Long tubular shafts drive a robot's wrist from motors behind the elbow. This part ends such a tube and carries the universal joint.

- Datum: the tube's front end. The tube is 38 mm outside and bored to 33 for a depth of 30.
- The joint's rear face lies 25 mm ahead of the datum. Its bore is 20 H7, 34 deep, with a keyway for a 6 x 6 x 25 parallel key.
- Torque: 27 Nm at worst, reversing; speed up to 5,000 rpm.
- The joint must run true with the tube, and is never taken off in service.
- 600 a year.

The piece has two diameters and a key seat, so it is turned from bar. It will be welded into the tube, which rules out a hardening steel; S355 welds well and is strong enough.

The thick end is 33 mm, a slip fit with 0.04 of play, and fills the whole 30 mm of the tube's bore. That holds it straight while it is welded. It stays 33 mm thick for the 25 mm up to the joint, which keeps the weld away from the joint's bore and gives the joint a shoulder.

The thin end is 33 long, 1 mm short of the joint's bore, and 0.04 over 20 so that the joint is pressed on and centred. The key carries the torque: 27 Nm at 10 mm radius is 2.7 kN, on 19 x 2.5 mm of flank, or 57 MPa. With the key seat taken off, the remaining 16.5 mm core sees about 31 MPa in torsion.

The part in build123d (millimetres):

```python
"""Front stub. z runs backward along the tube's axis from level with the wrist's centre; the datum, the tube's front end, is at z = 545."""

import math
from typing import NamedTuple
from build123d import *

class Round(NamedTuple):
    """A turned shape along z: where it starts, its steps (diameter, up to z) outside and inside, and the chamfer on their edges."""
    start: float
    outer: list
    inner: list = []
    chamfer: float = 0.5

    @property
    def end(self):
        return self.outer[-1][1]


class Key(NamedTuple):
    """A DIN 6885 A parallel key, and how deep it sits in its shaft."""
    w: float
    h: float
    length: float
    sunk: float


class Motor(NamedTuple):
    """A housed servomotor: flange face on z = 0, shaft toward -z; stator, brake and cap are where those parts end."""
    square: float
    plate: float
    pilot: float
    circle: float
    screw: float
    shaft: float
    reach: float
    key: Key
    across: float
    stator: float
    brake: float
    cap: float
    plug: float
    plug_way: int = -1


def at(origin, way, x_dir=None):
    """A place whose z axis points along way."""
    return Location(Plane(origin, x_dir=x_dir, z_dir=way))


ARM_LENGTH = 1200
PLAY = 0.04
TIGHT = 0.02
KEY_6 = Key(6, 6, 25, 3.5)
WRIST_MOTOR = Motor(130, 14, 110, 145, 8, 20, 50, KEY_6, 126, 150, 200, 235, 24)
ARM_BACK = -165
HOUSING_BACK = 410
JOINT = Round(0, [(42, 108)], [(20, 34), (0, 74), (20, 108)], 1)
JOINT_BORE = 34
MOTOR_END = ARM_LENGTH - ARM_BACK - WRIST_MOTOR.reach
JOINTS_Z = (HOUSING_BACK + 2, MOTOR_END - 2 + JOINT_BORE - JOINT.end)
STUB_D = 33
FRONT_STUB = Round(JOINTS_Z[0] + JOINT.end - JOINT_BORE + 1, [(20 + 2 * TIGHT, JOINTS_Z[0] + JOINT.end), (STUB_D - PLAY, 575)])
FRONT_STUB_KEYS = [(KEY_6, 20, FRONT_STUB.start + 16)]
CUT = Mode.SUBTRACT


def flank(shape, inside=False):
    """The (r, z) corners along the outside or the bore of a turned shape, each standing edge chamfered but those of a screw's hole deep inside."""
    steps = (shape.inner or [(0, shape.end)]) if inside else shape.outer
    way, points, z = -1 if inside else 1, [], shape.start
    for k, (d, to) in enumerate(steps):
        rises = [way * (d - steps[j][0]) / 2 * (d > 12 or not inside) if 0 <= j < len(steps) else d for j in (k - 1, k + 1)]
        first, last = (max(min(shape.chamfer, rise), 0) if d else 0 for rise in rises)
        points += [(d / 2 - way * first, z), (d / 2, z + first), (d / 2, to - last), (d / 2 - way * last, to)]
        z = to
    return [p for k, p in enumerate(points) if k == 0 or math.dist(p, points[k - 1]) > 1e-6]


def polygon(points, place=Pos()):
    return Face(Wire.make_polygon(points)).moved(place)


def half_section(shape):
    bore = flank(shape, inside=True)
    return polygon([(r, 0, z) for r, z in flank(shape) + bore[::-1]])


def revolved(corners):
    """What a half section of (radius, height) sweeps about z."""
    return Solid.revolve(polygon([(r, 0, z) for r, z in corners]), 360, Axis.Z)


def drill(*groups):
    """Drills, and taps where the holes have a thread; blind holes end in the drill's point."""
    bores = []
    for holes in groups:
        r, point = holes.drill / 2, holes.drill / 2 / math.tan(math.radians(59))
        mouth = [(holes.d / 2, 0), (holes.d / 2, -holes.thread), (r, -holes.thread)] if holes.thread else [(r, 0)]
        bore = revolved([(0, 0), *mouth, (r, -holes.depth), (0, -holes.depth - point)])
        bores += [place * bore for place in holes.places]
    add(bores, mode=CUT)


def turned(shape, grooves=(), recesses=()):
    """Revolves a turned shape, and cuts its grooves outside and its recesses in the bore."""
    revolve(half_section(shape), Axis.Z)
    for cuts, edge in ((grooves, max(d for d, _ in shape.outer)), (recesses, 0)):
        for d, z0, z1 in cuts:
            revolve(polygon([(d / 2, 0, z0), (edge, 0, z0), (edge, 0, z1), (d / 2, 0, z1)]), Axis.Z, mode=CUT)


def key_floor(key, d, z):
    """Where a key lies in its shaft: on the +x side, along z."""
    return at((d / 2 - key.sunk, 0, z), (1, 0, 0), (0, 0, 1))


def key_outline(key):
    with BuildSketch() as outline:
        SlotOverall(key.length, key.w)
    return outline.sketch.face()


def key_seats(keys, mode=CUT):
    for key, d, z in keys:
        extrude(key_outline(key).moved(key_floor(key, d, z)), key.h, mode=mode)


shape = FRONT_STUB
keys = FRONT_STUB_KEYS
holes = ()

with BuildPart() as piece:
    turned(shape)
    key_seats(keys)
    drill(*holes)

result = piece.part
```
